Three shafts in a toy's clockwork carry small pressed parts, and one design should do for all three.

The frame's plates are 0.5 mm thick, with inner faces 4.1 mm to either side of the middle and holes of 1.35 mm. Left of the middle, a pinion with a 1.85 mm bore sits from 3.9 to 0.2 mm. Right of it, starting at 0.3 mm, sits either a star 1.2 mm thick or a rocking pallet 3.4 mm thick, both with 1.85 mm bores. Some shafts carry only one of these. Each part is pushed on from its own end and has to stop at the right place without a gauge.

The highest load is a tooth force of 4.1 N. The fastest shaft turns at about 475 rpm, with a drop of oil. Total: 150,000 a year.

What the three shafts share is a stop in the middle and a grip on each side, so the spindle is symmetrical in idea: a collar of 2.6 mm from -0.2 to 0.3 mm, with a knurled seat of 1.92 mm on both sides. The seats bite 0.07 mm in the 1.85 mm bores. Before each seat the shaft is 1.8 mm, so a part slides on freely and straight before it is pressed.

The pivots are 1.3 mm, with 0.05 mm of play in the plates, and stand 0.55 mm out of them. Their shoulders lie at 3.95 mm, which leaves 0.15 mm of end play at each plate.

Bending is small: 4.1 × 8.2 / 4 = 8.4 N mm, or 15 MPa at 1.8 mm. Soft C10C wire is enough, and cold heading forms the collar and the steps without waste. Chamfered ends find the holes.

The model, in FreeCAD:

```python
"""Spindle."""

import FreeCAD as App
import Part
from FreeCAD import Vector

PLATE = 0.5
LEAD_IN = 0.3
FRAME_IN = 4.1
SHAFT_D = 1.8
SHAFT_COLLAR = 2.6
PIVOT_D = 1.3
PIVOT_OUT = 0.55
END_PLAY = 0.15
METAL_GRIP = 0.07
PINION_BORE = 1.85
PINION_W = (-3.9, -0.2)
STOP_W = (-0.2, 0.3)
PALLET_T = 3.4
FRAME_OUT = FRAME_IN + PLATE
KNURL_D = PINION_BORE + METAL_GRIP


def turned(profile):
    """Revolves corners (r, z) about z."""
    points = [Vector(r, 0, z) for r, z in profile]
    face = Part.Face(Part.makePolygon(points + points[:1]))
    return face.revolve(Vector(0, 0, 0), Vector(0, 0, 1), 360)


def steps(*rows):
    """The profile of a stepped pin: its first z, then (diameter, z up to which it runs) for each step."""
    corners, z = [(0, rows[0])], rows[0]
    for d, to in rows[1:]:
        corners += [(d / 2, z), (d / 2, to)]
        z = to
    return corners + [(0, z)]


def led_in(profile, *ends):
    """The same with a chamfer at its start (0) or its end (-1)."""
    profile = list(profile)
    if -1 in ends:
        r, z = profile[-2]
        profile[-2:-1] = [(r, z - LEAD_IN), (r - 0.6 * LEAD_IN, z)]
    if 0 in ends:
        r, z = profile[1]
        profile[1:2] = [(r - 0.6 * LEAD_IN, z), (r, z + LEAD_IN)]
    return profile


CORE_TOP = FRAME_IN - END_PLAY
KNURL_W = PINION_W[0] + 0.5, STOP_W[1] + PALLET_T - 0.5


def spindle_profile():
    """A collar between two knurled seats: a pinion is pressed against it from the left, the star or the pallet from the right.
    The knurls are drawn plain, at their crests."""
    end = FRAME_OUT + PIVOT_OUT
    return led_in(steps(-end, (PIVOT_D, -CORE_TOP), (SHAFT_D, KNURL_W[0]), (KNURL_D, STOP_W[0]), (SHAFT_COLLAR, STOP_W[1]), (KNURL_D, KNURL_W[1]), (SHAFT_D, CORE_TOP), (PIVOT_D, end)), 0, -1)


spindle = turned(spindle_profile())

result = spindle
Part.show(result)
```
